This is the bottom plate of a welded box girder that spans 8400 mm between its feet. The two webs are 10 mm thick and 900 mm high, with outer faces 900 mm apart; the top plate is 12 mm thick, and the end plates are 9580 mm apart. Rail seats are welded under the part along both edges. Two carriages hang from the rails, 26 kN each, at worst 1090 mm either side of the middle, and the girder may then sag 0.5 mm. One rail can carry 28 kN over a length of 2 m, with the wheels 52 mm outside the web's middle. Ten a year, for indoor use.

Sag decides the thickness. With 15 mm the section reaches about 6.25 × 10⁹ mm⁴, of which this plate gives 13,500 × 428² = 2.5 × 10⁹. The girder then sags 0.44 mm.

The plate must also stand the wheels' offset. 28 kN × 52 mm, spread over 2 m, bends it with 730 Nmm per millimetre of length, or 6 × 730/15² = 19 MPa. That is low for S355, even without counting the seat below.

The outline is a plain rectangle, 9580 by 900 mm, flush with the webs' outer faces so that each long seam is an outside corner. There are no holes: rails and racks screw into the seats, which are milled after welding. It is laser-cut in one piece and sprayed with the girder, being too long for the paint line.

The model, in build123d:

```python
"""Girder sole."""

from build123d import *

CUT = Mode.SUBTRACT
GIRDER_L = 9580
GIRDER_W = 900
GIRDER_SOLE_T = 15


def oblong(x0, x1, y0, y1):
    return [(x0, y0), (x1, y0), (x1, y1), (x0, y1)]


def centred(w, h):
    return oblong(-w / 2, w / 2, -h / 2, h / 2)


def outline(points, radius=0, holes=(), slots=(), plane=Plane.XY):
    """A sketch: a polygon with rounded corners, less holes (x, y, d) and slots (x, y, w, h, r)."""
    turn = sum(a[0] * b[1] - a[1] * b[0] for a, b in zip(points, points[1:] + points[:1]))
    with BuildSketch(plane) as sketch:
        Polygon(*(points if turn > 0 else points[::-1]), align=None)
        if radius:
            fillet(sketch.vertices(), radius)
        for x, y, d in holes:
            with Locations((x, y)):
                Circle(d / 2, mode=CUT)
        for x, y, w, h, r in slots:
            with Locations((x, y)):
                RectangleRounded(w, h, r, mode=CUT)
    return sketch.sketch


points = centred(GIRDER_L, GIRDER_W)
t = GIRDER_SOLE_T
radius = 0
holes = ()
slots = ()

with BuildPart() as part:
    extrude(outline(points, radius, holes, slots), t)

result = part.part
```
